Three AA cells lie in the belly of a toy puppy. This part closes their bay from below. Parents open it with a screwdriver; children mustn't be able to.

From the bay's front inner wall, x rearward and z up from the seat, in mm:

- The bay is 53.5 long and 29.6 wide. Two cells, 14.3 across, lie side by side above the door, with axes 7.4 from the middle and 7.4 up.
- The front wall is 1.5 thick. It has a slot 10.4 wide up to z 1.4, with a notch 2.3 wide in its middle up to z 4.9. In front of it a bar, 3 deep, has its top at z 0.
- At x 58.1 a boss takes an ST2.2 countersunk screw with a 3.8 head and a waist of 1.5. The screw must stay with the door.
- The opening in the belly is 33.6 wide and ends at x 61.9.
- When the toy falls from 0.75 m, 69 g of cells strike the door.
- 100,000 a year.

With a single screw at the rear, the front must hold by itself. A tongue 10 mm wide and 1.2 mm thick goes through the slot and laps the bar by its full 3 mm. The door hooks in and swings shut.

The plate is ABS, 1.6 mm thick and 32.8 mm wide, and falling cells would bow it between tongue and screw. There is free room between the two lower cells, so a rib 1.5 mm thick and 4.3 mm high runs there from the tongue's tip to the end of the bay. It slopes down over the tongue, to pass the notch as the door swings in. Two ribs near the sides, 3.2 mm high, fit under the cells' flanks and guide the door.

The screw's hole is 1.9 mm, smaller than its 2.2 mm thread. The screw cuts its way through once, and then turns freely on its 1.5 mm waist without falling out. The countersink keeps its head flush. The rear corners are rounded.

The part in FreeCAD (millimetres):

```python
"""Battery door. A rib between the cells stiffens it from the tip of its tongue to the end of the bay."""

import math
import FreeCAD as App
import Part
from FreeCAD import Vector

THIN = 1.5
DRAFT = 0.6
FIT = 0.1
AA = (14.3, 50.3, 5.1)
CELL_PITCH = 14.8
DOOR = 1.6
CONTACT_T = 0.3
CELL_SPRING_FITTED = 2.6
BAY_LONG = AA[1] + CELL_SPRING_FITTED + 2 * CONTACT_T
TRAY_HALF = CELL_PITCH + THIN + FIT
DOOR_TONGUE, DOOR_SCREW, DOOR_TAIL, SUNK_HEAD = (10, 1.2), 4.6, 8.4, 3.8  # width and thickness; screw and end from the bay's rear
DOOR_LAP = 3
DOOR_RIBS = (4.3, 3.2)
DOOR_HOLE = 1.9


def block(x0, x1, y0, y1, root, tip, draft=DRAFT):
    """A straight wall that rises from z = root to z = tip, where it has its sizes."""
    y0, y1 = min(y0, y1), max(y0, y1)
    grow = (tip - root) * math.tan(math.radians(draft))
    # a wedge narrows along y, so it is drawn lying down and then stood up
    wedge = Part.makeWedge(x0 - grow, root, -y1 - grow, -y1, x0,
                           x1 + grow, tip, -y0 + grow, -y0, x1)
    return wedge.rotated(Vector(0, 0, 0), Vector(1, 0, 0), 90)


def battery_door(long, half, lap, guide):
    """A door under a bay that starts at x = 0, with a tongue in front, a screw behind and a guide rib at each side."""
    wide, thick = DOOR_TONGUE
    start, end = FIT - THIN, FIT + long + DOOR_TAIL - 0.4
    plate = Part.makeBox(end - start, 2 * half, DOOR, Vector(start, -half, -DOOR))
    corners = [e for e in plate.Edges
               if e.CenterOfMass.x > end - 0.01 and e.BoundBox.ZLength > DOOR / 2]
    plate = plate.makeFillet(half / 2, corners)

    screw = Vector(long + DOOR_SCREW, 0, -DOOR)
    hole = Part.makeCylinder(DOOR_HOLE / 2, DOOR + 1, screw)
    sink = Part.makeCone(SUNK_HEAD / 2, DOOR_HOLE / 2, (SUNK_HEAD - DOOR_HOLE) / 2, screw)
    plate = plate.cut(hole).cut(sink)

    tongue = block(-THIN - lap, -0.4, -wide / 2, wide / 2, 0, thick, 0)
    guides = [block(6, long - 6, way * (half - THIN - 1.5), way * (half - THIN - 0.4), 0, guide) for way in (1, -1)]
    return plate.multiFuse([tongue] + guides).removeSplitter()


(middle, side), tip = DOOR_RIBS, -THIN - DOOR_LAP
door = battery_door(BAY_LONG, TRAY_HALF, DOOR_LAP, side)
door = door.fuse(block(tip, BAY_LONG - 1, -THIN / 2, THIN / 2, 0, middle)).removeSplitter()

# it slopes down to the tip
slope = [(tip - 1, -1), (tip, -1), (tip, DOOR_TONGUE[1]), (0, middle + FIT), (tip - 1, middle + FIT)]
profile = Part.makePolygon([Vector(x, -THIN, z) for x, z in slope + slope[:1]])
door = door.cut(Part.Face(profile).extrude(Vector(0, 2 * THIN, 0)))

result = door.removeSplitter()
Part.show(result)
```
